Behind the tool column of a gantry carriage, one bracket must hold the moving end of a cable chain, a junction box, a hose rack and a hose guide. All sizes are in mm from the column's rear face, its middle and its lower fixing threads. Those are M6, 25 to each side, at heights 0 and 24. The chain rests on top at 262, with two M5 screws from above, 31 to the right, 118.5 and 151.5 back. Box and rack sit in front, their backs level with the column's rear face: the box's M4 threads 57 left at 132 and 192, the rack's 41 and 57 right at 80. The guide's M6 screws enter from the front, 180 right, 175 back, at 170 and 214. The chain pulls 40 N down and 60 N fore and aft. Twelve a year, near weld spatter.

Everything hangs from four threads, so I make one folded piece: a web up the column's back, a roof for the chain, and a flange down behind it. At twelve a year that takes a laser cut and two bends, with no weld.

The worst bending is in the web at the upper column screws. The chain gives 60 × 238 + 40 × 135 = 19.7 Nm there. In 4 mm sheet, 101 wide less two holes, that makes about 85 MPa, which 304 bears well, and it needs no paint near spatter.

The web is 66 wide at the roof and widens to the left, to 72 from the middle, to back the box. The rear flange runs out to 205 on the right to reach the hose guide. Box and rack screw in from behind through clear holes. Chain and guide get pressed-in nuts, because a spanner hardly reaches behind them. They must be the hardened kind made for stainless sheet, as common steel ones don't bite into 304. Free corners are rounded to 8, but the program leaves two square: the web's lower right and the rear flange's lower left. Round these to 8 as well before the sheet is cut.

CAD program (build123d, mm):

```python
"""Chain mast."""

from functools import cache
from typing import NamedTuple
from build123d import *

UP = (0, 0, 1)
FRONT = (0, -1, 0)
BACK = (0, 1, 0)
SIDES = (1, -1)
HERE = Location()
STANDING = (Align.CENTER, Align.CENTER, Align.MIN)
HANGING = (Align.CENTER, Align.CENTER, Align.MAX)
CUT = Mode.SUBTRACT
CLEARANCE = {3: 3.4, 4: 4.5, 5: 5.5, 6: 6.6, 8: 9}
COUNTERBORE = {3: 6.5, 4: 7.8, 5: 9.5, 6: 11, 8: 15}
CAP = "ISO4762"
BUTTON = "ISO7380"
SUNK = "ISO10642"
SUNK_HEAD = 2.24  # times the thread
CLINCH = {4: (5.4, 7.9, 2), 5: (6.4, 8.7, 2), 6: (8.7, 11, 4)}  # self-clinching nuts: hole, body, height
WASHER_T = 1.6  # ISO 7089 M6


class Screws(NamedTuple):
    """Like screws: the way their heads face, where the heads bear, and the length that they pass before their thread takes hold."""
    kind: str
    size: int
    length: int
    way: tuple
    seats: list
    grip: float


def both(size):
    return [side * size for side in SIDES]


def grid(xs, ys, zs):
    listed = [v if isinstance(v, (list, tuple)) else [v] for v in (xs, ys, zs)]
    return [(x, y, z) for x in listed[0] for y in listed[1] for z in listed[2]]


def facing(point, way, x_dir=None):
    return Location(Plane(point, x_dir=x_dir, z_dir=way))


SHEET, PLATE = 2, 4  # the two thicknesses of folded work; the inside radius equals the thickness
HEAD_X, BEAM_Y, AXIS_Z = -127, 1135, 1110
BRIDGE = Pos(0, BEAM_Y, AXIS_Z)
CARRIAGE = Pos(HEAD_X, BEAM_Y, AXIS_Z)


class Guide(NamedTuple):
    """A profile rail and its block, to the catalogue sizes of the HG series."""
    rail_w: float
    rail_h: float
    rail_grip: float
    block_w: float
    height: float
    block_l: float
    holes: tuple
    size: int
    depth: float


GUIDE = Guide(20, 17.5, 9, 44, 30, 77.5, (36, 32), 5, 6)  # size 20 for X and Y
BEAM_H = 180
SADDLE_T = 15
TROUGH_FLOOR = BEAM_H / 2 + 2 * SHEET
SADDLE_Y = -GUIDE.height - SADDLE_T
BAR_D = 25
COLUMN_BACK = SADDLE_Y - BAR_D


class Chain(NamedTuple):
    """From the centre of its loop, which bulges toward -X: the fixed run lies below, the moving run above."""
    radius: int
    height: int
    width: int
    pitch: int
    fixed_links: int
    moving_links: int
    size: int


X_CHAIN = Chain(250, 40, 70, 42, 36, 10, 5)
CHAIN_WALL = 3
X_LOOP = Pos(-495, 65, TROUGH_FLOOR + X_CHAIN.height / 2 + X_CHAIN.radius)  # on the bridge


def chain_screws(chain, moving, length):
    links, z = (chain.moving_links, chain.radius) if moving else (chain.fixed_links, -chain.radius)
    return Screws(BUTTON, chain.size, length, UP, grid((links - 0.5) * chain.pitch, both(chain.width / 4 - 1), z - chain.height / 2 + CHAIN_WALL), CHAIN_WALL)


X_CHAIN_MOVING = chain_screws(X_CHAIN, True, 10)
MAST_TOP, MAST_FROM, MAST_XS, MAST_REACH = X_LOOP.position.Z + X_CHAIN.radius - X_CHAIN.height / 2, 320, (0, 66), 105
MAST_LOBE = [(0, MAST_FROM), (0, 576), (-40, 545), (-72, 545), (-72, 448), (-35, 410), (-35, MAST_FROM)]  # the front web widens to the left for the junction box
MAST_WING = [(MAST_XS[1], 530), (160, 490), (205, 490), (205, 556), (120, 578), (MAST_XS[1], 578)]  # the rear flange runs out to the right for the hose guide
MAST_SCREWS = Screws(CAP, 6, 16, BACK, grid(both(25), COLUMN_BACK + PLATE, [332, 356]), PLATE)
RACK_Z = 412
RACK_SCREWS = Screws(CAP, 4, 12, BACK, grid([41, 57], COLUMN_BACK + PLATE, RACK_Z), PLATE)
HOSE_GUIDE = (24, 34, 60)
HOSE_GUIDE_AT = Pos(180, MAST_REACH, 524)
HOSE_GUIDE_SCREWS = Screws(CAP, 6, 45, FRONT, grid(0, -HOSE_GUIDE[1] - WASHER_T, both(22)), HOSE_GUIDE[1] + WASHER_T)
BOX_AT = Pos(-57, COLUMN_BACK, 494)
BOX_SCREWS = Screws(CAP, 4, 10, BACK, grid(0, PLATE, both(30)), PLATE)


def slab(plane, points, thickness, radius=0, mode=Mode.ADD):
    """Extrudes a polygon along the plane's normal, with its corners rounded."""
    with BuildSketch(plane) as outline:
        Polygon(*points, align=None)
        if radius:
            fillet(outline.vertices(), radius)
    extrude(outline.sketch, thickness, dir=plane.z_dir, mode=mode)


def spots(screws, frames=(HERE,), own=HERE):
    """Where the screws sit in each of the frames, seen from a piece that stands at own."""
    return [own.inverse() * frame * facing(seat, screws.way) for frame in frames for seat in screws.seats]


def passed(screws, frames=(HERE,), own=HERE, sunk=0):
    """Clearance holes for the screws; sunk is the depth of a counterbore."""
    clear, head = CLEARANCE[screws.size] / 2, SUNK_HEAD * screws.size / 2
    with Locations(*spots(screws, frames, own)):
        Cylinder(clear, screws.grip, align=HANGING, mode=CUT)
        if sunk:
            Cylinder(COUNTERBORE[screws.size] / 2, sunk, align=STANDING, mode=CUT)
        if screws.kind == SUNK:
            Cone(clear, head, head - clear, align=HANGING, mode=CUT)


def clinch_seats(screws, frames=(HERE,), own=HERE, sheet=SHEET):
    """Where the nuts sit, on the far face of the sheet that the screws go into."""
    return [spot * Pos(0, 0, -screws.grip - sheet) * Rot(180, 0, 0) for spot in spots(screws, frames, own)]


def clinched(screws, frames=(HERE,), own=HERE, sheet=SHEET):
    with Locations(*clinch_seats(screws, frames, own, sheet)):
        Cylinder(CLINCH[screws.size][0] / 2, sheet, align=HANGING, mode=CUT)


def folded(plane, path, thickness, span, bend=0):
    """Folded sheet along a centre line in the plane, from span[0] to span[1] along the plane's normal. bend: an inside radius other than the thickness."""
    points = [Vector(*p) for p in path]
    ways = [(b - a).normalized() for a, b in zip(points, points[1:])]
    normals = [Vector(-w.Y, w.X) for w in ways]
    mitres = [normals[0], *[(a + b) / (1 + a.dot(b)) for a, b in zip(normals, normals[1:])], normals[-1]]
    left, right = ([p + m * side * thickness / 2 for p, m in zip(points, mitres)] for side in SIDES)
    with BuildSketch(plane.offset(span[0])) as section:
        Polygon(*left, *reversed(right), align=None)
        for k in range(1, len(points) - 1):
            inside, outside = (left[k], right[k]) if ways[k - 1].cross(ways[k]).Z > 0 else (right[k], left[k])
            for corner, radius in ((outside, (bend or thickness) + thickness), (inside, bend or thickness)):
                fillet(section.vertices().sort_by_distance(corner)[0], radius)
    extrude(section.sketch, span[1] - span[0], dir=plane.z_dir)


MAST_ORIGIN = Pos(0, COLUMN_BACK, MAST_FROM)


@cache
def make_chain_mast():
    """Takes the X chain's moving end; the junction box, the hose guide and the hose rack hang on it. Z is 0 at the web's lower edge, 12 below the lower fixing threads."""
    top, rear, low = MAST_TOP - MAST_FROM - PLATE / 2, MAST_REACH - COLUMN_BACK, MAST_WING[0][1] - MAST_FROM
    with BuildPart() as mast:
        folded(Plane.YZ, [(PLATE / 2, 0), (PLATE / 2, top), (rear + PLATE / 2, top), (rear + PLATE / 2, low)], PLATE, MAST_XS)
        for y, outline in ((0, MAST_LOBE), (rear, MAST_WING)):
            slab(Plane.XZ.offset(-y), [(x, z - MAST_FROM) for x, z in outline], -PLATE)
        fillet([edge for edge in mast.edges().filter_by(Axis.Y) if not MAST_XS[0] - 1 < edge.center().X < MAST_XS[1] + 1], 8)
        passed(MAST_SCREWS, own=MAST_ORIGIN)
        passed(RACK_SCREWS, own=MAST_ORIGIN)
        passed(BOX_SCREWS, [BOX_AT], MAST_ORIGIN)
        clinched(HOSE_GUIDE_SCREWS, [HOSE_GUIDE_AT], MAST_ORIGIN, PLATE)
        clinched(X_CHAIN_MOVING, [BRIDGE * X_LOOP], CARRIAGE * MAST_ORIGIN, PLATE)
    return mast.part


result = make_chain_mast()
```
